- Purpose: the outer ring of a motor's rotor. It holds fourteen magnets and closes their magnetic circuit.
- Datum: the cap's shoulder, against which one end of the ring rests.
- Cap: aluminium spigot, 37.88 mm outside, wall 1.1 mm, reaching 3.4 mm into the ring. The joint must carry 0.28 N m.
- Magnets: outer faces on a 37.74 mm circle, from 3.4 to 9.9 mm, glued in from the open end. Each sends 15.5 µWb each way round the ring.
- Speed: 16,000 rpm, at which each magnet presses outwards with 24 N.
- Room: 42 mm across. Fixed leads pass at 12.4 mm from the datum; stay at least 1.5 mm away.
- Mass: 12 g at most.
- Outdoor use; 20,000 a year.

The ring has to carry flux, so it is low-carbon steel, turned from seamless tube with bore and outside in one chucking for balance, then painted against rust with the bore masked, since paint there would fill the glue's gap and the magnets would hold only to the paint.

The bore is 37.8 mm, which leaves 0.03 mm for glue behind the magnets and a 0.08 mm press on the spigot. With nearly equal walls, the press stress is 0.08/37.8 / (1/210,000 + 1/70,000) = 110 MPa, well below the steel's 235 MPa yield.

The wall is 1.1 mm. Counting only the length behind the magnets, the flux density is 15.5 µWb / (1.1 × 6.5 mm) = 2.2 T, past the steel's knee. Each further 0.1 mm would cost 1 g, and the ring already weighs about 11 g.

It is 10.3 mm long, so the magnets lie 0.4 mm inside the rim, protected from knocks. A 0.35 mm chamfer at that rim leads them in, and one of 0.3 mm at the other end leads in the spigot.

CAD program (CadQuery, mm):

```python
"""Rotor ring. z = 0 is the open rim, where the magnets go in; the end at z = 10.3 rests against the cap's shoulder."""

import cadquery as cq

LEAD_IN = 0.3
BELL_D, RIM_Z, SEAM_Z = 40, 9.3, 19.6
RING_BORE = 37.8
RIM_EDGE, RIM_LEAD_IN, SEAM_EDGE = 0.25, 0.35, 0.1

outer, inner, length = BELL_D / 2, RING_BORE / 2, SEAM_Z - RIM_Z
result = (
    cq.Workplane("XZ")
    .polyline(
        [
            (inner + RIM_LEAD_IN, 0),
            (outer - RIM_EDGE, 0),
            (outer, RIM_EDGE),
            (outer, length - SEAM_EDGE),
            (outer - SEAM_EDGE, length),
            (inner + LEAD_IN, length),
            (inner, length - LEAD_IN),
            (inner, RIM_LEAD_IN),
        ]
    )
    .close()
    .revolve(360, (0, 0, 0), (0, 1, 0))
)
```
